- One half of a shell that protects the wires behind a nine-way plug at the end of a motor's encoder lead, and keeps a pull on the lead off the contacts.
- Datum: the plug's wire face, on the cable axis, which lies in the joint between the halves.
- Plug: 14.6 mm square, body 15 mm long ahead of the datum. A lug on its upper side, 6 mm wide and 0.9 mm high, runs from 1 to 3 mm ahead.
- Cable: 6 mm, entering from behind along the axis.
- Lower half: two pilot holes for 2.2 mm tapping screws, 16 mm behind the datum and 12 mm apart, in 6 mm of depth.
- Handling, parcel transport and plugging by hand. 20,000 a year.

Two halves let the shell close round a lead whose contacts are already crimped and plugged in. PA6-GF30 is tough enough for handling, and a two-plate mould parted on the joint face needs no slides.

- The walls are 2 mm. They thin to 1 mm over the lug's pocket and outside the sunk screw heads, and to 0.5 mm between those heads and the cable's room. The plug's room is 7.5 mm high from the joint, 0.2 mm more than half the plug.
- A pocket takes the plug's lug and holds the plug lengthwise.
- The cable neck is 5.5 mm across for a 6 mm jacket, so the closed halves bite it and take the pull.
- From the neck, 6 mm high, the shell ramps up to 9.5 mm over the plug, giving the wires room to spread.
- The screws stand beside the cable, close to the neck where the clamping is needed. Their heads are sunk 2 mm. A 9.5 mm screw then reaches 5.5 mm into the lower half.
- At the front, over the plug, each side wall has a notch 9 mm long and 2.5 mm high at the joint, and the roof has one 5 mm long and 6 mm wide.
- A short collar at the cable end and a shallow panel on top complete the outside.

The part in FreeCAD (millimetres):

```python
"""Backshell top. Origin on the cable axis in the joint face, at the cable end of the body, 21 mm behind the plug's wire face;
X runs towards the plug, Z away from the joint."""

import math
import FreeCAD as App
import Part
from FreeCAD import Vector

DRAFT = 1
ROOT_R = 0.6
SIGNAL_CABLE = 6
SHELL_L, SHELL_W, SHELL_LOW, SHELL_HIGH, SHELL_WALL = 32, 19, 6, 9.5, 2
SHELL_NECK, SHELL_RAMP, SHELL_SCREW_AT, SHELL_SCREW_SPAN, SHELL_SEAT = 10.5, 19.5, 5, 12, 4
PLUG_AT = 21
PLUG_W = 14.6
PLUG_LUG = (2, 6, 0.9)
SHELL_GRIP = 0.5  # the neck of the backshell bites the jacket
SHELL_COLLAR_D, SHELL_COLLAR_L, SHELL_PANEL, SHELL_PANEL_AT = 8, 1, (3.5, 12, 0.2), 23.5

X, Y, Z = Vector(1, 0, 0), Vector(0, 1, 0), Vector(0, 0, 1)


def open_slots(centres, width, turns, height, length=8):
    """Round-ended slots that run from each centre out through the side; turn 0 runs along +X."""
    r1 = width / 2
    r2 = r1 + height * math.tan(math.radians(DRAFT))
    slots = []
    for (x, y), turn in zip(centres, turns):
        # Half a cone for the round end, and a straight run with the same draft
        tip = Part.makeCone(r1, r2, height, Vector(0, 0, 0), Z, 180).rotated(Vector(0, 0, 0), Z, 90)
        profile = Part.makePolygon([Vector(0, -r1, 0), Vector(0, r1, 0), Vector(0, r2, height),
                                    Vector(0, -r2, height), Vector(0, -r1, 0)])
        slot = tip.fuse(Part.Face(profile).extrude(X * length)).removeSplitter()
        place = App.Placement(Vector(x, y, 0), App.Rotation(Z, turn))
        slots.append(slot.transformed(place.toMatrix()))
    return slots


SHELL_SCREWS = [(SHELL_SCREW_AT, side * SHELL_SCREW_SPAN / 2) for side in (1, -1)]


def shell_body(wall):
    """Half of the backshell, or with a wall the room inside it."""
    end = SHELL_L + wall
    points = [(wall, 0), (end, 0), (end, SHELL_HIGH - wall), (SHELL_RAMP + wall / 5, SHELL_HIGH - wall),
              (SHELL_NECK + wall / 5, SHELL_LOW - wall), (wall, SHELL_LOW - wall), (wall, 0)]
    profile = Part.makePolygon([Vector(x, -SHELL_W, z) for x, z in points])
    body = Part.Face(profile).extrude(Y * (2 * SHELL_W))
    # The wedge narrows along Y, so it is turned to narrow along Z
    w = SHELL_W / 2 - wall
    d = SHELL_HIGH * math.tan(math.radians(DRAFT))
    drafted = Part.makeWedge(wall, 0, -w, -w + d, wall + d,
                             end, SHELL_HIGH, w, w - d, end - d).rotated(Vector(0, 0, 0), X, 90)
    return body.common(drafted).removeSplitter()


def shell_room():
    """Room for the cable between the screw bosses, for the plug, and for the lug that holds it."""
    room = shell_body(SHELL_WALL)
    room = room.makeFillet(ROOT_R, [e for e in room.Edges
                                    if e.CenterOfMass.z > 0.1 and e.CenterOfMass.x < SHELL_L])
    for slot in open_slots(SHELL_SCREWS, 5.6, (90, 270), SHELL_LOW):
        room = room.cut(slot)
    for y in (SHELL_SCREW_SPAN / 2 - 2.8, -SHELL_W / 2):
        room = room.cut(Part.makeBox(SHELL_SCREW_AT, (SHELL_W - SHELL_SCREW_SPAN) / 2 + 2.8, SHELL_LOW,
                                     Vector(0, y, 0)))
    length = 2 * SHELL_WALL + 2
    cable = Part.makeCylinder((SIGNAL_CABLE - SHELL_GRIP) / 2, length, Vector(-length / 2, 0, 0), X)
    lug_l, lug_w, lug_h = PLUG_LUG[0] + 0.2, PLUG_LUG[1] + 0.2, PLUG_LUG[2] + 0.1
    lug = Part.makeBox(lug_l, lug_w, lug_h,
                       Vector(PLUG_AT + 1 + PLUG_LUG[0] / 2 - lug_l / 2, -lug_w / 2, PLUG_W / 2))
    # Notches in the side walls
    notches = Part.makeBox(10, SHELL_W + 2, 2.5, Vector(SHELL_L - 9, -(SHELL_W + 2) / 2, 0))
    return room.fuse(cable).fuse(lug).fuse(notches).removeSplitter()


def shell_half():
    collar = Part.makeCylinder(SHELL_COLLAR_D / 2, 2 * SHELL_COLLAR_L, Vector(-SHELL_COLLAR_L, 0, 0), X)
    collar = collar.common(Part.makeBox(10, SHELL_W, SHELL_HIGH, Vector(-5, -SHELL_W / 2, 0)))
    half = shell_body(0).fuse(collar).removeSplitter()
    half = half.cut(shell_room())
    # A shallow panel in the flat of the shell, and a notch through the roof at its front edge
    length, width, depth = SHELL_PANEL
    half = half.cut(Part.makeBox(length, width, depth,
                                 Vector(SHELL_PANEL_AT - length / 2, -width / 2, SHELL_HIGH - depth)))
    half = half.cut(Part.makeBox(10, 6, 2 * SHELL_WALL, Vector(SHELL_L - 5, -3, SHELL_HIGH - SHELL_WALL)))
    return half.removeSplitter()


top = shell_half()
for x, y in SHELL_SCREWS:
    top = top.cut(Part.makeCylinder(2.5 / 2, SHELL_LOW + 1, Vector(x, y, -1)))
    top = top.cut(Part.makeCylinder(4.8 / 2, SHELL_LOW - SHELL_SEAT, Vector(x, y, SHELL_SEAT)))

result = top.removeSplitter()
Part.show(result)
```
